- Joins two guide blocks, a ball nut and a mast.
- Datum: left end, on the screw's line; heights from the beam's top face.
- Guide blocks: tops at 16, centres at y ±30, 32 wide, 58.8 long; M3 threads on a 25 x 25 square, 4 deep.
- Ball nut: axis at height 25, body 28 across and 32 long. Its flange, 10 thick and 40 high, sits on the right end, with six holes for M5 on a 38 circle: two level with the axis, the others 45 degrees above and below it on both sides. The nut must find its own place from the screw.
- Stops at y ±10, 12.7 across and 9.5 high, meet the left end.
- Mast foot on top, reaching 16 past the right end: M5 at (6, ±30) and (30, ±21), 4 mm dowels at (18, ±30).
- Sensor flag at y -48: M3 at x 37 and 55, height 25.
- Thrust 92 N; tipping moment 38 N m.
- Yearly need: 150.

Everything here must keep its place relative to everything else, so it is one block of 6061, milled and bored, 59 long and 96 wide.

The top is at height 48. The nut's flange rises to 45 and the mast foot reaches out over it, so a top below 45 would foul. Between the guide blocks a keel, 27 wide in a 28 mm gap, goes down to height 3. It closes the metal round the nut's bore, and its end is what strikes the stops, overlapping them by 6.5 mm in height.

The bore is 28.5 for a 28 mm nut, so the nut settles on the screw before its four M5 screws are tightened. Eight M3 screws go down into the guide blocks from counterbores. Under the tipping moment the most loaded one sees about 200 N. Dowel holes fix the mast's place when it is taken off and refitted.

The model, in CadQuery:

```python
"""Travel carriage."""

import math
import cadquery as cq

PITCH = {3: 0.5, 4: 0.7, 5: 0.8}
CORE = {3: 2.5, 4: 3.3, 5: 4.2}
CLEAR = {3: 3.4, 4: 4.5, 5: 5.5}
SPOT = {3: 6.5, 5: 10}  # counterbores
RUN_OUT = 4  # pitches drilled below a blind thread
LEAD_IN = 0.5
DOWEL_D = 4
DOWEL_L = 12
AXIS_H = 25
RAIL_Y = 30
NUT_D = 28
NUT_PCD = 38
NUT_HOLES = [(NUT_PCD / 2 * math.cos(math.radians(a)), NUT_PCD / 2 * math.sin(math.radians(a))) for a in (0, 45, 135, 180, 225, 315)]
NUT_SCREWS = NUT_HOLES[:4]
NUT_BORE = NUT_D + 0.5  # the nut takes its place from the screw before its flange is tightened
ACCESS_Y = 21
KEEL_Z, KEEL_GAP = 3, 0.5
MGN15H = dict(w=15, h=10, pitch=40, block_w=32, block_h=16, block_l=58.8, across=25, along=25, tap=4)
BEAM_TOP = 82
TRAVEL = dict(guide=MGN15H, rail=(-265, 380), fixed=(0, 3, 5, 7, 9), at=-227, length=59, width=96, top=48, grip=26.5, block=117, range=(-18, 250))
FLAG_X = -181
FLAG_SCREWS, FLAG_SCREW_Z = (FLAG_X - 9, FLAG_X + 9), 107
MAST_X = -172
MAST_FOOT_SCREWS = ((-221, RAIL_Y), (MAST_X - AXIS_H, ACCESS_Y))
MAST_FOOT_DOWEL = -209


def tapped(body, d, depth, face, points):
    return (
        body.copyWorkplane(face)
        .pushPoints(points)
        .cboreHole(CORE[d], d, depth, depth + RUN_OUT * PITCH[d])
    )


def counterbored(body, d, through, grip, face, points):
    return (
        body.copyWorkplane(face)
        .pushPoints(points)
        .cboreHole(CLEAR[d], SPOT[d], through - grip, through)
    )


def keel_width(axis):
    return 2 * (RAIL_Y - KEEL_GAP) - axis["guide"]["block_w"]


def block_screws(axis):
    g = axis["guide"]
    return [(g["block_l"] / 2 + a * g["along"] / 2, r * RAIL_Y + b * g["across"] / 2) for a in (-1, 1) for r in (-1, 1) for b in (-1, 1)]


NUT_TAP, SMALL_TAP = 9.5, 7.5


def carriage(axis):
    """Sits on both guide blocks and holds the ball nut, whose flange bears on its far end."""
    length, top = axis["length"], axis["top"]
    block_h = axis["guide"]["block_h"]
    upper = cq.Workplane("XY", origin=(0, 0, top))
    end = cq.Workplane("YZ", origin=(length, 0, AXIS_H))

    body = cq.Workplane("XY", origin=(0, 0, block_h)).box(
        length, axis["width"], top - block_h, centered=(False, True, False)
    )
    keel = cq.Workplane("XY", origin=(0, 0, KEEL_Z)).box(
        length, keel_width(axis), top - KEEL_Z, centered=(False, True, False)
    )
    body = body.union(keel)
    body = body.copyWorkplane(end).pushPoints([(0, 0)]).hole(NUT_BORE, length)
    body = body.faces(">X").edges("%CIRCLE").chamfer(LEAD_IN)
    body = tapped(body, 5, NUT_TAP, end, NUT_SCREWS)
    return counterbored(body, 3, top - block_h, axis["grip"], upper, block_screws(axis))


FOOT_TAPS = [(x - TRAVEL["at"], s * y) for x, y in MAST_FOOT_SCREWS for s in (-1, 1)]
FOOT_DOWELS = [(MAST_FOOT_DOWEL - TRAVEL["at"], s * RAIL_Y) for s in (-1, 1)]
FLAG_TAPS = [(x - TRAVEL["at"], FLAG_SCREW_Z - BEAM_TOP) for x in FLAG_SCREWS]

upper = cq.Workplane("XY", origin=(0, 0, TRAVEL["top"]))
front = cq.Workplane("XZ", origin=(0, -TRAVEL["width"] / 2, 0))

body = carriage(TRAVEL)
body = tapped(body, 5, NUT_TAP, upper, FOOT_TAPS)
body = body.copyWorkplane(upper).pushPoints(FOOT_DOWELS).hole(DOWEL_D, DOWEL_L / 2 + 1)
body = tapped(body, 3, SMALL_TAP, front, FLAG_TAPS)

result = body
```
